Each motor has two carbon brushes, and each needs an insulating holder that locates it in a moulded housing. That makes 200,000 holders a year.

Distances are radial from the motor's axis. The commutator's surface is at 12 mm. The brush slides in a folded brass channel; together they fill 9.0 mm along the shaft and 5.6 mm across. The channel runs from 12.9 to 31.9, and a hook at its inner end, 12.9 to 13.3, must catch under the holder.

The housing offers a rib 2.2 mm thick, centred at 18. Its window is 12.8 mm along the shaft and 9.4 mm across, half in each housing shell, so the holder is laid in sideways. The rib must fix it radially both ways.

Brushes spark, and the brass is live at 230 V.

Sparks and a live channel call for a flame-retardant insulator, so the holder is PBT-GF30 of class V0, injection moulded.

It is a straight tube with a 9.2 x 5.6 mm channel. Its walls are 1.7 mm thick along the shaft and 1.8 mm across. That makes it 12.6 x 9.2 mm, with 0.1 mm free on each side of the window. It runs from 13.6 to 27 mm, which leaves 0.3 mm over the brass hook and 1.6 mm to the commutator.

Along the shaft, the channel leaves the 9.0 mm brass 0.1 mm free on each side. A 9.0 mm channel would leave it no room, so brass folded slightly wide would jam, or be pinched onto the brush. The window fixes the outside, so this room is taken from the walls. Across, the 5.6 mm already includes the brush's play.

Two flanges, 1.5 mm thick and 1.5 mm proud all round, straddle the rib with 2.4 mm between them. They hold the brush's place radially without a screw, and the holder drops in sideways as the housing is filled.

The mould parts on the middle plane, with 0.6 degrees of draft to both sides. One slide forms the channel, which is open at both ends.

The model, in CadQuery:

```python
"""Brush holder. Built along its radius from the motor's axis; two flanges straddle a rib of the housing."""

import cadquery as cq

PLAY = 0.2
DRAFT = 0.6
BRUSH = (8, 5, 12)
GUIDE_T = 0.4
GUIDE_R = (12.9, 31.5)
HOLDER_R, HOLDER_WALL, HOLDER_RIB_R, HOLDER_RIB, HOLDER_FLANGE = (GUIDE_R[0] + GUIDE_T + 0.3, 27), 1.8, 18, 2.2, 1.5
CHANNEL = (BRUSH[0] + PLAY + 2 * GUIDE_T, BRUSH[1] + PLAY + GUIDE_T)  # what the brass and its brush fill


def drafted(width, z0, z1, depth):
    """A block from the parting plane into both halves, narrowing with the draft."""
    return (
        cq.Workplane("XZ")
        .center(0, (z0 + z1) / 2)
        .rect(width, z1 - z0)
        .extrude(depth, both=True, taper=DRAFT)
    )


size = [side + 2 * HOLDER_WALL for side in CHANNEL]
holder = drafted(size[0], *HOLDER_R, size[1] / 2)
for z in (HOLDER_RIB_R - HOLDER_RIB / 2 - 0.1 - HOLDER_FLANGE, HOLDER_RIB_R + HOLDER_RIB / 2 + 0.1):
    holder = holder.union(drafted(size[0] + 2 * HOLDER_FLANGE, z, z + HOLDER_FLANGE, size[1] / 2 + HOLDER_FLANGE))

# along the shaft the brass needs play of its own, which is taken from the walls
channel = cq.Workplane("XY", origin=(0, 0, HOLDER_R[0])).box(CHANNEL[0] + PLAY, CHANNEL[1], HOLDER_R[1], centered=(True, True, False))
result = holder.cut(channel)
```
